Batteries and radios sit on top of a drone and need a cover against rain and sun. Datum: the centre of the cover's seat, z up.

- Beneath it: a battery block 190 × 156 mm, its top at z = 105 and its centre 12 mm aft of the datum.
- Seat: a soft foam ring from radius 174 to 185, and four washers, 2 mm high, that take the screws' load.
- Four M3 screws at radius 180.3, at 35°, 136°, 224° and 325° from aft. Their heads are about 8 mm wide.
- Height available: 250 mm.
- 2.4 GHz and video aerials inside must work through it.
- It comes off at every battery change.
- 60 a year, with little money for tools.

Radio rules out metal and carbon, and sunlight favours ASA. At 60 a year one vacuum-forming tool is enough, so the cover is a single formed sheet, trimmed and painted, with a wall of 1.5 mm on average. Drawn into a half sphere, the sheet almost doubles its area, so it starts 3 mm thick. The flange stays thicker than 1.5 mm, and parts of the dome come out thinner.

A half sphere has no corners where the sheet would thin sharply, and it sheds rain. The battery block sets its size. The farthest upper corner lies 132 mm out and 105 up, which is 167 mm from the sphere's centre at z = 3.3. An inside radius of 172.5 mm clears it by 5.5 mm.

Below the sphere the wall opens by 3° to the root, so the cover leaves its tool. A flange runs out to 185 mm, over the foam. Its root is rounded by 2 mm outside, which leaves almost 9 mm of flat for the screw heads. The holes are 3.6 mm. The crown stands 177 mm high.

The model, in build123d:

```python
"""Dome."""

from math import cos, radians, sin, tan
from build123d import *

DOME_R = 174
DOME_RISE = 3.3
DOME_RIM = 185
DOME_WALL, DOME_DRAFT, DOME_ROOT = 1.5, 3, 3.5
DOME_SCREW_R, DOME_SCREW_ANGLES = 180.3, (35, 136, 224, 325)
DOME_HOLE = 3.6


def polar(r, angle, y=0):
    a = radians(angle)
    return r * cos(a) - y * sin(a), r * sin(a) + y * cos(a)


DOME_HOLES = [polar(DOME_SCREW_R, a) for a in DOME_SCREW_ANGLES]


def dome_line(out, rim=DOME_RIM):
    """The dome's face from crown to rim: out = 0 inside, DOME_WALL outside."""
    r, a, root = DOME_R - DOME_WALL + out, radians(DOME_DRAFT), DOME_ROOT - out
    belt = (r * cos(a), DOME_RISE + r * sin(a))
    foot_z = out + root * (1 - sin(a))
    foot = (belt[0] + (belt[1] - foot_z) * tan(a), foot_z)
    with BuildLine(mode=Mode.PRIVATE) as line:
        RadiusArc((0, DOME_RISE + r), belt, r)
        Line(belt, foot)
        RadiusArc(foot, (foot[0] + root * cos(a), out), -root)
        Line((foot[0] + root * cos(a), out), (rim, out))
    return line.line


with BuildPart() as p:
    with BuildSketch(Plane.XZ):
        with BuildLine():
            add([dome_line(0), dome_line(DOME_WALL)])
            Line((DOME_RIM, 0), (DOME_RIM, DOME_WALL))
            Line((0, DOME_RISE + DOME_R - DOME_WALL), (0, DOME_RISE + DOME_R))
        make_face()
    revolve(axis=Axis.Z)
    with Locations(*DOME_HOLES):
        Cylinder(DOME_HOLE / 2, 4 * DOME_WALL, mode=Mode.SUBTRACT)

result = p.part
```
